The nose of a battery pool cleaner covers its front, and the handle by which it is hauled out stands on it: 200 N forward at z 230. In mm from the middle plane (y), the ground (z) and a cross plane (x), it is held between two side plates at y ±157 by 3.5 screws at x/z 186/62, 157/115 and 95/113 on each side. The handle's screws come at x/y 87/±138 and 113/±135 on the level z 199, where the hood also sits; a control strip nominally 136 wide at z 168 and 156 at z 183, but made 0.2 to 0.26 smaller all round at its face, shows through the front, and the pod behind it is screwed on at y ±88, z 175.5, with its ears' front at x 142.5. Below, a brush 269 long and 75 across turns about x 152.3, z 35.2. The side plates' front is rounded to a radius of 62 about the front axle at x 132, z 67.6. The deck behind ends at x 76, and two pumps stand up through the level z 199, forward to x 125.5 and, ahead of the deck, out to y ±104.5, with their outer front corners rounded to a radius of 8. The part lives in sun and chlorinated water, and 30,000 are made a year.

The handle's pull decides the inside of this part. 200 N acts 133 mm above the middle of the side screws, which makes 13.3 N m on each side. A thin shell would fold under that, so a web on each side runs from the handle's shelf at z 199 down to the two upper screw lugs. Gussets tie all three lugs to the outer wall, and the worst screw takes under 150 N if they share.

The shell is ASA, for the sun, with 2.5 mm walls. It is moulded with the core drawing rearward, and the webs and pod bosses run that way too. The shelf, its holes and the cowl's two upright vents need a slide from above, and the lugs, with their gussets and bores, one from each side.

The mouth is 276 mm wide and reaches z 74, which clears the brush's ends by 3.5 mm and its top by 1.3 mm in height. That top lies behind the wall; the mouth's upper edge itself is 7 mm from the fins. The strip's window is 0.15 mm oversize at x 150 and narrows with its draft to about the strip's nominal size at the face, which leaves the smaller strip a gap of 0.25 mm all round; it lies in a shallow dish. Small vents let trapped air out.

The model, in build123d:

```python
"""Fascia."""

import math
from functools import cache
from build123d import *

WALL = 2.5
DRAFT, LEAST_DRAFT = math.tan(math.radians(0.7)), math.tan(math.radians(0.55))
SEAM = 0.3  # gap between neighbouring shells
SIDES = (1, -1)  # left, right
PILOT_SMALL = 2.3
BOSS_SMALL = 6
PILOT = 2.8
CLEAR = 3.9
BOSS = 7
TOOTH_PITCH = 9.2
FRONT_TEETH = 44
REAR_TEETH = 22
TRACK_T = 2.8
RIB_H = 1.8
FRONT_R, REAR_R = (n * TOOTH_PITCH / (2 * math.pi) for n in (FRONT_TEETH, REAR_TEETH))
FRONT = (132, FRONT_R + TRACK_T / 2 + RIB_H)  # the front axle, as (x, z)
FRAME_R = 62
FASCIA_SCREWS = tuple((FRONT[0] + r * math.cos(math.radians(a)), FRONT[1] + r * math.sin(math.radians(a)))
                      for r, a in ((54, -6), (54, 62), (59, 129)))
WEB_Y, WEB_CORNER = (144, 146.5), (80, 107)  # a web on each side takes the handle's pull from the shelf down to those screws
SPLIT_X = 76
NOSE, NOSE_FULL, NOSE_MID, SHELF_Z = (165.5, 173, 119), (2.9, 3.8, 2.6), 135, 199
CHIN_ROWS = ((103, 144, 154.5, 3.7, 4.5), (112, 150, 156, 3.7, 4.5), (121, 155.5, 157, 3.7, 4.5), (128, 159.5, 158.8, 3.6, 4.5),
             (134, 162.5, 166, 3.5, 4.4),
             (141, 164.5, 172, 3.4, 4.3), (150, 165, 172, 3.3, 4.2), (165, 163.8, 170, 3.1, 4))  # z, half length, half width, fullness
COWL = ((0, 45), (60, 45.3), (100, 46.3), (122, 48.6), (140, 54.5), (156.8, 62))  # y and radius about the front axle
MOUTH_Y, MOUTH_Z, COWL_FOOT, COWL_VENT = 138, 74, 49, (133, 151.5)
CHIN_BLEND = ((0, 6), (25, 6), (50, 6), (70, 6), (88, 6), (103, 5.5), (115, 5), (125, 4), (133, 2.5), (139, 1))  # y, and reach from the crease
STRIP, STRIP_DISH = ((78, 183), (68, 168)), 0.6  # the control strip's corners, as (y, z), and the depth of the dish round it
HANDLE_SCREWS, SHELF_Y = ((87, 138), (113, 135)), 105.4
STRIP_Z = 175.5
POD_X = (140, 154)
POD_SCREW = 88


def spot(axis, u, v, w):
    """The point (u, v) of a sketch across that axis, w along it: z has (x, y), y has (x, z), x has (y, z)."""
    return Vector({"z": (u, v, w), "y": (u, w, v), "x": (w, u, v)}[axis])


def rect(u0, u1, v0, v1, r=0):
    return [(u0, v0, r), (u1, v0, r), (u1, v1, r), (u0, v1, r)]


def about(u, v, width, height, r=0):
    return rect(u - width / 2, u + width / 2, v - height / 2, v + height / 2, r)


def both_halves(half):
    """A plan from its left half."""
    return [*half, *[(c[0], -c[1], *c[2:]) for c in reversed(half) if c[1]]]


def left_and_right(*places):
    return [(x, side * y) for x, y in places for side in SIDES]


def polar(r, angle, centre=(0, 0)):
    return centre[0] + r * math.cos(math.radians(angle)), centre[1] + r * math.sin(math.radians(angle))


def chain(points):
    """Lines through the points; a pair (via, end) gives an arc."""
    edges, here = [], points[0]
    for step in [*points[1:], points[0]]:
        end = step[1] if isinstance(step, tuple) else step
        if (end - here).length > 1e-6:
            edges.append(Edge.make_three_point_arc(here, *step) if isinstance(step, tuple) else Edge.make_line(here, end))
        here = end
    return Wire(edges)


def outline(corners, axis, w, grow=0):
    """A polygon of (u, v, corner radius), grown by so much all round."""
    flat = [Vector(c[0], c[1]) for c in corners]
    turn = math.copysign(1, sum(a.cross(b).Z for a, b in zip(flat, flat[1:] + flat[:1])))
    points = []
    for k, corner in enumerate(corners):
        come, go = (flat[k] - flat[k - 1]).normalized(), (flat[(k + 1) % len(flat)] - flat[k]).normalized()
        out = Vector(come.Y + go.Y, -come.X - go.X) * turn
        tip = flat[k] + out * (grow / (1 + come.dot(go)))
        at = lambda p: spot(axis, p.X, p.Y, w)
        if len(corner) > 2 and corner[2]:
            r = max(corner[2] + grow * turn * math.copysign(1, come.cross(go).Z), 0.2)
            half = math.acos(come.dot(go)) / 2
            points += [at(tip - come * r * math.tan(half)),
                       (at(tip + (go - come).normalized() * (r / math.cos(half) - r)), at(tip + go * r * math.tan(half)))]
        else:
            points.append(at(tip))
    return chain(points)


def slab(corners, axis, w0, w1, grow=0, grow_end=None):
    """The outline drawn out along the axis from w0 to w1; a different growth at the end gives draft."""
    if grow_end is None:
        return Solid.extrude(Face(outline(corners, axis, w0, grow)), spot(axis, 0, 0, w1 - w0))
    return Solid.make_loft([outline(corners, axis, w0, grow), outline(corners, axis, w1, grow_end)], ruled=True)


def rib(corners, axis, root, tip, grow=0):
    """A slab that has its size at the root and narrows by the draft toward the tip."""
    return slab(corners, axis, root, tip, grow, grow - DRAFT * abs(tip - root))


def post(axis, u, v, w0, w1, d, d_end=None):
    plane = Plane(spot(axis, u, v, w0), z_dir=spot(axis, 0, 0, w1 - w0))
    return Solid.make_cylinder(d / 2, abs(w1 - w0), plane) if d_end is None else Solid.make_cone(d / 2, d_end / 2, abs(w1 - w0), plane)


def boss(axis, u, v, root, tip, d):
    """A post that is d across at its tip, with draft."""
    return post(axis, u, v, root, tip, d + 2 * DRAFT * abs(tip - root), d)


def core_pin(axis, u, v, mouth, end, d):
    """A moulded hole that is d across at its mouth, with the least draft."""
    return post(axis, u, v, mouth, end, d, d - 2 * LEAST_DRAFT * abs(end - mouth))


def box(x0, x1, y0, y1, z0, z1):
    return slab(rect(x0, x1, y0, y1), "z", z0, z1)


def other_side(shape):
    return shape.mirror(Plane.XZ)


def pair(*shapes):
    return [*shapes, *map(other_side, shapes)]


def arch(points, steps=None):
    """A smooth curve through the points, shut by a line."""
    return Wire([Edge.make_spline(points, parameters=steps or list(range(len(points)))), Edge.make_line(points[-1], points[0])])


def oval(a, b, p, n, turn):
    """A point of a full oval of half sizes a and b."""
    c, s = math.cos(math.radians(turn)), math.sin(math.radians(turn))
    r = [0.5, 1.6]
    for _ in range(40):
        middle = sum(r) / 2
        r[abs(middle * c) ** p + abs(middle * s) ** n > 1] = middle
    return a * r[0] * c, b * r[0] * s


@cache
def nose(inset=0):
    """The fascia's upper body, from its chin to over the hood's seam."""
    (a, b, c), (p, n, m) = NOSE, NOSE_FULL
    left = lambda z: 1 - ((z - NOSE_MID) / c) ** m
    rows = [*CHIN_ROWS, *((z, a * left(z) ** (1 / p), b * left(z) ** (1 / n), p, n) for z in (182, SHELF_Z, SHELF_Z + 10))]
    wires = []
    for k, (z, *plan) in enumerate(rows):
        under, over = rows[max(k - 1, 0)], rows[min(k + 1, len(rows) - 1)]
        steep = [math.hypot(1, (over[i] - under[i]) / (over[0] - under[0])) for i in (1, 2)]
        wires.append(arch([Vector(*oval(plan[0] - inset * steep[0], plan[1] - inset * steep[1], *plan[2:], turn), z) for turn in range(-72, 73, 9)]))
    return Solid.make_loft(wires)


@cache
def cowl(inset=0):
    """The waisted barrel round the front axle; its top runs back to the seam."""
    wires = []
    for y, r in [*((-y, r) for y, r in reversed(COWL[1:])), *COWL]:
        r, y = r - inset * (1.1 if abs(y) > 130 else 1), y + math.copysign(bool(inset), y) * (abs(y) == COWL[-1][0])
        foot, front, top = (spot("y", *polar(r, angle, FRONT), y) for angle in (-60, 15, 88))
        wires.append(chain([foot, (front, top), top + Vector(-70, 0, 70 * math.tan(math.radians(2))), Vector(top.X - 70, y, foot.Z)]))
    return Solid.make_loft(wires)


def chin_blend():
    """The round between chin and cowl; its edges lie just under their faces, and it fades toward the tracks."""
    body, wires = nose(0.2).fuse(cowl(0.2)), []
    for y, reach in CHIN_BLEND:
        section = (body & Face(outline(rect(100, 200, 100, 140), "y", y))).faces()[0]
        corner = Vector(min(section.vertices(), key=lambda v: abs(v.Z - 116)))
        sides = [edge if (edge @ 0 - corner).length < 0.01 else edge.reversed() for edge in section.edges() if edge.distance_to(corner) < 0.01]
        low, high = sorted((edge @ (reach / edge.length) for edge in sides), key=lambda p: p.Z)
        root = corner + (2 * corner - low - high).normalized() * 1.5
        wires.append(Wire([Edge.make_bezier(low, corner, high), Edge.make_line(high, root), Edge.make_line(root, low)]))
    return Solid.make_loft([*map(other_side, reversed(wires[1:])), *wires])


def strip_window(x0, x1, grow=0):
    (y1, z1), (y0, z0) = STRIP
    return rib([(-y0, z0, 2.5), (y0, z0, 2.5), (y1, z1, 2.2), (-y1, z1, 2.2)], "x", x0, x1, grow)


def strip_dish():
    (y1, z1), (y0, z0) = STRIP
    return slab([(-y0, z0, 4), (y0, z0, 4), (y1, z1, 3), (-y1, z1, 3)], "x", 150, 166, 2, 10).cut(nose(STRIP_DISH))


def cowl_vents(top=140):
    return pair(post("z", *COWL_VENT, FRONT[1] + 50, top, 3))


def fascia_web():
    (inner, outer), (x, z) = WEB_Y, WEB_CORNER
    plan = [(x, inner), (175, inner - LEAST_DRAFT * (175 - x)), (175, outer), (x + 55, outer), (x, outer - 0.6)]
    side = [(x, SHELF_Z - 1), (x, z + 14), (x + 9, z), (175, z - 1), (175, SHELF_Z - 1)]
    return slab(plan, "z", z - 2, SHELF_Z) & slab(side, "y", inner - 5, outer + 5)


def fascia_lug(x, z):
    """A screw's boss, with a gusset out to the cowl's wall.."""
    way = math.degrees(math.atan2(z - FRONT[1], x - FRONT[0])) if x > FRONT[0] else 45
    gusset = Pos(x, 0, z) * Rot(0, -way, 0) * rib(rect(0, 24, -1.6, 1.6), "y", WEB_Y[1] - 1, COWL[-1][0])
    return post("y", x, z, WEB_Y[0], COWL[-1][0], BOSS + 2.4, BOSS + 2).fuse(gusset)


def shelf_underside(x):
    return SHELF_Z - 2.3 - DRAFT * (x - SPLIT_X)


with BuildPart() as fascia:
    add([nose(), cowl()])
    add([nose(WALL), cowl(WALL)], mode=Mode.SUBTRACT)
    add(chin_blend())
    add([box(0, SPLIT_X + SEAM, -200, 200, 0, 300), box(0, 250, -200, 200, SHELF_Z, 300), box(0, 250, -200, 200, 0, COWL_FOOT),
         *pair(box(0, 110, COWL[-1][0], 200, 100, FRONT[1] + FRAME_R + SEAM))], mode=Mode.SUBTRACT)
    add(slab(rect(-MOUTH_Y, MOUTH_Y, 20, MOUTH_Z, 14), "x", 140, 200), mode=Mode.SUBTRACT)
    add(strip_window(150, 170, 0.15), mode=Mode.SUBTRACT)
    add([strip_dish(), slab(about(0, 143, 9, 2.6, 1), "x", 150, 170), *cowl_vents()], mode=Mode.SUBTRACT)
    # shelf for hood and handle, and bosses
    shelf = slab([(SPLIT_X + SEAM, SHELF_Z), (SPLIT_X + SEAM, shelf_underside(SPLIT_X + SEAM)), (160, shelf_underside(160)), (160, SHELF_Z)], "y",
                 -180, 180) & nose(WALL / 2)
    add(shelf.cut(slab(both_halves([(60, SHELF_Y + 0.7), (122.5, SHELF_Y, 8), (137, 90, 30), (141, 30, 60)]), "z", 190, 205)))
    add([post("z", x, y, SHELF_Z - 5, SHELF_Z + 1, CLEAR) for x, y in left_and_right(*HANDLE_SCREWS)], mode=Mode.SUBTRACT)
    add(pair(*(fascia_web() & body(WALL / 2) for body in (nose, cowl)), *(fascia_lug(x, z) & cowl(WALL / 2) for x, z in FASCIA_SCREWS)))
    add(pair(*(core_pin("y", x, z, COWL[-1][0], WEB_Y[1] - 0.7, PILOT) for x, z in FASCIA_SCREWS)), mode=Mode.SUBTRACT)
    add([boss("x", side * POD_SCREW, STRIP_Z, 165, POD_X[0] + WALL, BOSS_SMALL) & nose(WALL / 2) for side in SIDES])
    add([core_pin("x", side * POD_SCREW, STRIP_Z, POD_X[0] + WALL, 154, PILOT_SMALL) for side in SIDES], mode=Mode.SUBTRACT)

result = fascia.part
```
